A quadcopter's control antenna must hang clear of the aluminium frame at the nose. This part holds it there, and a broken antenna is swapped by hand.

Datum: underside of the lower plate, craft's centreline, y rearward from midway between the motor lines; mm.
- Antenna: a T with a barrel 4 across and 20 long, then 1.2 wires to a span of 51, whose last 8.5 at each end thickens to 2.9. Its axis runs across the craft at y = −76.7, 3 below the datum.
- Its lead, 1.1 thick, leaves rearward from the middle, at the height of the axis.
- The plate's front edge is at y = −74.2. A window in it starts at y = −66.
- M2 screws from below at (±5.5, −70.5), with nuts above.
- The ground is 16 below.
- It must not slide endwise.
- 300 a year, without a mould.

The antenna has to snap in from below and stay put endwise, and no mould is allowed. Printed PA12 gives the undercut clips directly.

A tongue 2 mm thick is screwed under the plate through two 2.4 mm holes. It ends at y = −66.5, so it stays off the window. Two fingers carry the clips 2.5 mm beyond the plate's edge.

Each clip is an eye of 7 mm diameter, 4.8 mm wide, centred 8.8 mm from the centreline. Its bore fits the 4 mm barrel, and its mouth below is 3.2 mm wide, so the barrel passes with 0.8 mm of spring and is then held. PA12 is stiff for this, so the snap needs trying by hand.

The barrel's bore is 20.3 mm long across both eyes. A wall of about 1 mm remains at each outer end, with room for the thin wire only, and stops the barrel from sliding. Between the eyes 12.8 mm stays open for the lead.

CAD program (build123d, mm):

```python
"""Antenna holder. Two clips for the T antenna, on a tongue under the nose.

z is measured up from the ground; the underside of the lower plate is at z = 16."""

from build123d import *

PRINT_CLEAR = 2.4  # for an M2 screw in a printed fitting
FOOT_H = 17.5
PLATE_T = 1.5
LOWER_Z = FOOT_H - PLATE_T
HOLDER_SCREW = (5.5, -70.5)
NOSE_Y = -74.2
PRINT_PLAY = 0.3  # between a printed fitting and what it holds or stands under
DIPOLE_Y = -76.7
DIPOLE_Z = 13.0
DIPOLE_SPAN = 51.0
DIPOLE_WIRE = 1.2
BARREL_D = 4.0
BARREL_L = 20.0
EYE_X, EYE_D, EYE_W, EYE_MOUTH, HOLDER_T, HOLDER_BACK = 8.8, 7.0, 4.8, 3.2, 2.0, -66.5
HANGING = (Align.CENTER, Align.CENTER, Align.MAX)


def pairs(*points):
    """Each point of the left side, and its twin on the right."""
    return [(side * x, y) for x, y in points for side in (1, -1)]


def both_sides(half):
    return half + [(-x, y, r) for x, y, r in reversed(half)]


def outline(corners):
    """A face from corners (x, y, radius)."""
    with BuildLine(mode=Mode.PRIVATE) as line:
        FilletPolyline(*[c[:2] for c in corners], radius=[c[2] for c in corners], close=True)
    face = Face(line.wire())
    return face if face.normal_at().Z > 0 else -face


def turned(profile):
    """A solid of revolution about z from its half section (diameter, z)."""
    with BuildPart(mode=Mode.PRIVATE) as solid:
        with BuildSketch(Plane.XZ):
            with BuildLine():
                Polyline(*[(d / 2, z) for d, z in profile], close=True)
            make_face()
        revolve(axis=Axis.Z)
    return solid.part


with BuildPart() as part:
    with BuildSketch(Plane.XY.offset(LOWER_Z)):
        add(outline(both_sides([(EYE_X - EYE_W / 2, NOSE_Y, 0), (EYE_X - EYE_W / 2, DIPOLE_Y, 0), (EYE_X + EYE_W / 2, DIPOLE_Y, 0), (EYE_X + EYE_W / 2, NOSE_Y + 0.5, 0.5), (9.5, NOSE_Y + 1.5, 1), (9.5, HOLDER_BACK, 2.5)])))
        with Locations(*pairs(HOLDER_SCREW)):
            Circle(PRINT_CLEAR / 2, mode=Mode.SUBTRACT)
    extrude(amount=-HOLDER_T)
    with Locations(*[Pos(side * EYE_X, DIPOLE_Y, DIPOLE_Z) * Rot(0, 90, 0) for side in (1, -1)]):
        add(turned([(0, -EYE_W / 2), (EYE_D - 1, -EYE_W / 2), (EYE_D, 0.5 - EYE_W / 2), (EYE_D, EYE_W / 2 - 0.5), (EYE_D - 1, EYE_W / 2), (0, EYE_W / 2)]))
    with Locations(Pos(0, DIPOLE_Y, DIPOLE_Z) * Rot(0, 90, 0)):
        Cylinder(BARREL_D / 2, BARREL_L + PRINT_PLAY, mode=Mode.SUBTRACT)
        Hole(DIPOLE_WIRE / 2 + PRINT_PLAY)
    with Locations((0, DIPOLE_Y, DIPOLE_Z)):
        Box(DIPOLE_SPAN, EYE_MOUTH, EYE_D, align=HANGING, mode=Mode.SUBTRACT)  # open below

result = part.part
```
